The right half of a drone's tailplane slides onto a stub and must click home and come off by finger; this end piece, 400 a year, closes its foam root 12 mm outboard of the joint plane. From the axis of the half's Ø6 carbon spar, which plugs into the stub and takes the bending, the section starts 113 mm ahead and the elevator's root needs the space from 45 mm behind; the stub has a Ø4 hole 81 mm ahead, and 41 mm ahead a window 15 mm wide and 3.8 mm high, its lower edge 5.5 mm below the axis, in a wall whose far face is 10 mm inside the joint plane. Below the window the stub's skin is notched for a finger pad, 16 mm wide at the joint plane and 8 mm inward from it. Air load twists the half with about 0.65 N m, in rain and at −10 to 50 °C.

Nylon suits this piece because it needs a springy hook and thin walls in one moulding. It is a shallow shell of the tailplane's section with a 1.5 mm floor against the foam, cut off 45 mm behind the spar to clear the elevator.

A boss with a Ø6.3 bore is bonded to the spar. A peg, Ø4.1 at its foot, enters the stub's hole and stops the twist: 0.65 N m over 81 mm is 8 N, or about 16 MPa in the peg.

The hook reaches through the window and catches behind its lower edge by 0.7 mm, with 0.3 mm of end play. It is about 21 mm long and at most 2.1 mm thick, so clicking home strains the nylon by only 0.5%. An 8 mm pad stands just proud of the underside between two barbs; pressed up, it frees them. The middle of the pad is only 12.5 mm from the hook's root, so releasing strains the nylon more, by about 0.7%, which it still bears easily. The hook narrows by 3° a side for the mould.

The part in build123d (millimetres):

```python
"""Right tailplane fitting. X runs aft, Y outboard, Z up; the spar's axis lies at X 1343, Z 80 and the joint plane at Y 50."""

import math
from functools import cache
from build123d import *

LENGTH = 1450
BOND = 0.1
DRAFT = 1
WALL = 1.5
TRAILING_EDGE = 3.3  # foam does not fill a knife edge
TAIL_FOIL = [(f, t, -t) for f, t in [(0, 0), (0.02, 4.1), (0.08, 7.5), (0.18, 9.8), (0.3, 10.4), (0.5, 9), (0.75, 5), (1, 0)]]
STAB_Z, STAB_LE, STAB_TE, STUB_Y, STAB_JOINT, STAB_ROOT = 80, 1230, 1448, 40, 50, 62
STAB_SPAR_X = 1343
STAB_SPAR_D = 6
STAB_PEG_X = 1262
HOOK_X = 1302
HOOK_Z = 74.5
HOOK_ARM = 1.8
BARB = 0.8
HOOK_PLAY = 0.3
HOOK_PAD, HOOK_PAD_Y, HOOK_PAD_Z, HOOK_NOTCH = 8, (43, 53), 68.6, 20
HOOK_ROOT, HOOK_TAPER, BARB_GAP = 16, 3, 8.5
ELEVATOR_LINE = (1396, STAB_Z)


def rect(x0, x1, y0, y1, radius=0):
    with BuildSketch() as sketch:
        with Locations(((x0 + x1) / 2, (y0 + y1) / 2)):
            Rectangle(abs(x1 - x0), abs(y1 - y0))
        if radius:
            fillet(sketch.vertices(), radius)
    return sketch.sketch


def discs(diameter, centres=((0, 0),)):
    with BuildSketch() as sketch:
        with Locations(*centres):
            Circle(diameter / 2)
    return sketch.sketch


def polygon(corners, radius=0):
    """Corners (x, y), or (x, y, radius) where one differs from the rest."""
    points = [c[:2] for c in corners]
    area = sum(a[0] * b[1] - b[0] * a[1] for a, b in zip(points, points[1:] + points[:1]))
    with BuildSketch() as sketch:
        Polygon(*(points if area > 0 else points[::-1]), align=None)
        for x, y, *own in corners:
            if size := own[0] if own else radius:
                fillet(sketch.vertices().sort_by_distance((x, y, 0))[0], size)
    return sketch.sketch


def across(axis, at):
    """The sketch plane across an axis; sketches read (Y, Z), (X, Z) or (X, Y)."""
    return {"X": Plane.YZ.offset(at), "Y": Plane.XZ.offset(-at), "Z": Plane.XY.offset(at)}[axis]


def pad(sketch, axis, start, end, taper=0, at=Location(), mode=Mode.ADD):
    """Extrudes a sketch along an axis of the frame at."""
    forward = (end > start) != (axis == "Y")
    faces = [at * across(axis, start).location * (face if (face.normal_at().Z > 0) == forward else -face) for face in sketch.faces()]
    extrude(faces, abs(end - start), taper=taper, mode=mode)


def cut(sketch, axis, start, end, taper=0, at=Location()):
    pad(sketch, axis, start, end, taper, at, Mode.SUBTRACT)


def foil(table, lead, trail, thickness=1, rise=0, height=0, up=0, down=0):
    """An aerofoil between two points in plan, with a blunt trailing edge."""
    def point(share, z):
        return Vector(lead[0] + (trail[0] - lead[0]) * share, lead[1] + (trail[1] - lead[1]) * share, height + rise + z)

    def swell(share):
        return 2.6 * math.sqrt(share) * (1 - share)

    top = [point(f, z * thickness + TRAILING_EDGE / 2 * f ** 4 + up * swell(f)) for f, z, _ in table[::-1]]
    under = [point(f, z * thickness - TRAILING_EDGE / 2 * f ** 4 - down * swell(f)) for f, _, z in table[1:]]
    steps = [1 - math.sqrt(row[0]) for row in table[::-1]] + [1 + math.sqrt(row[0]) for row in table[1:]]
    return Wire([Edge.make_spline(top + under, parameters=steps), Edge.make_line(under[-1], top[0])])


def rib(table, lead, trail, height, y, inset=0, short=0):
    """An aerofoil across Y, drawn in by inset and ending short of its trailing edge."""
    curve = foil(table, (lead, y), (trail, y), height=height).edges().sort_by(SortBy.LENGTH)[-1]
    reach = 0.5 - short / curve.length
    shares = [0.5 + reach * math.copysign(abs(k / 24) ** 1.7, k) for k in range(-24, 25)]
    points = [curve.position_at(u) + curve.tangent_at(u).cross(Vector(0, 1, 0)) * inset for u in shares]
    return Wire([Edge.make_spline(points, parameters=shares), Edge.make_line(points[-1], points[0])])


SIDES = (1, -1)


def drafted(first, second, mode=Mode.ADD):
    add(Solid.make_loft([first, second], ruled=True), mode=mode)


def hook_notch(width):
    return rect(HOOK_X - width / 2, HOOK_X + width / 2, STAB_Z - 20, HOOK_Z - 0.2)


def tail_rib(y, inset=0, short=0):
    return rib(TAIL_FOIL, STAB_LE, STAB_TE, STAB_Z, y, inset, short)


def hook_half(y):
    return HOOK_ROOT / 2 - (STAB_ROOT - WALL - y) * math.tan(math.radians(HOOK_TAPER))


@cache
def make_right_tailplane_fitting():
    floor, end, barb = STAB_ROOT - WALL, ELEVATOR_LINE[0] - 8, STUB_Y - HOOK_PLAY
    hook, button, (near, far) = (HOOK_X - HOOK_ROOT / 2, HOOK_X + HOOK_ROOT / 2), (HOOK_X - HOOK_PAD / 2, HOOK_X + HOOK_PAD / 2), HOOK_PAD_Y
    with BuildPart() as fitting:
        drafted(tail_rib(STAB_ROOT), tail_rib(STAB_JOINT, -0.7))
        drafted(tail_rib(floor, 1.6, 62.3), tail_rib(STAB_JOINT, 1, 62), Mode.SUBTRACT)
        cut(polygon([(end, STAB_JOINT - 1), (LENGTH + 5, STAB_JOINT - 1), (LENGTH + 5, STAB_ROOT + 1), (end - 0.3, STAB_ROOT + 1)]), "Z", STAB_Z - 20, STAB_Z + 20)
        pad(discs(STAB_SPAR_D + 4, [(STAB_SPAR_X, STAB_Z)]), "Y", floor + 0.5, STAB_JOINT + 1, DRAFT)
        pad(discs(4.1, [(STAB_PEG_X, STAB_Z)]), "Y", floor + 0.5, STAB_JOINT - 6, DRAFT)
        cut(discs(STAB_SPAR_D + 0.3, [(STAB_SPAR_X, STAB_Z)]), "Y", STAB_JOINT, STAB_ROOT, 0.5)
        # The snap hook has a barb at each side, and between them a pad that stands just proud of the underside for a finger
        cut(hook_notch(HOOK_NOTCH), "Y", STAB_ROOT, STAB_JOINT - 1, DRAFT)
        pad(polygon([(STAB_ROOT, HOOK_Z + 0.3), (barb, HOOK_Z + BOND), (barb, HOOK_Z + BOND - BARB), (barb - 0.8, HOOK_Z + BOND - BARB), (barb - 3.5, HOOK_Z + 0.7),
                     (barb - 3.5, HOOK_Z + HOOK_ARM), (STAB_ROOT, HOOK_Z + HOOK_ARM + 0.6)]), "X", *hook)
        cut(polygon([(STAB_ROOT, HOOK_Z + 0.3), (barb, HOOK_Z + BOND), (barb, HOOK_Z - 2), (STAB_ROOT, HOOK_Z - 2)]), "X", *hook)
        cut(rect(barb - 4, barb, HOOK_Z - 2, HOOK_Z + BOND), "X", HOOK_X - BARB_GAP / 2, HOOK_X + BARB_GAP / 2)
        pad(polygon([(near, HOOK_Z + 1), (near, HOOK_PAD_Z + 0.1), (far, HOOK_PAD_Z), (far, HOOK_PAD_Z + WALL), (near + 2, HOOK_PAD_Z + WALL + 0.3), (near + 2, HOOK_Z + 1)]), "X", *button)
        for s, flank, edge in zip(SIDES, hook, button):  # draft on the flanks of hook and pad
            cut(polygon([(flank, floor), (HOOK_X - s * hook_half(barb - 4), barb - 4), (flank - s, barb - 4)]), "Z", HOOK_Z - 2, HOOK_Z + HOOK_ARM + 1)
            cut(polygon([(edge, near + 1), (edge + s * 0.15, far + 1), (edge - s, far + 1)]), "Z", HOOK_PAD_Z - 1, HOOK_Z - 2)
    return fitting.part


result = make_right_tailplane_fitting()
```
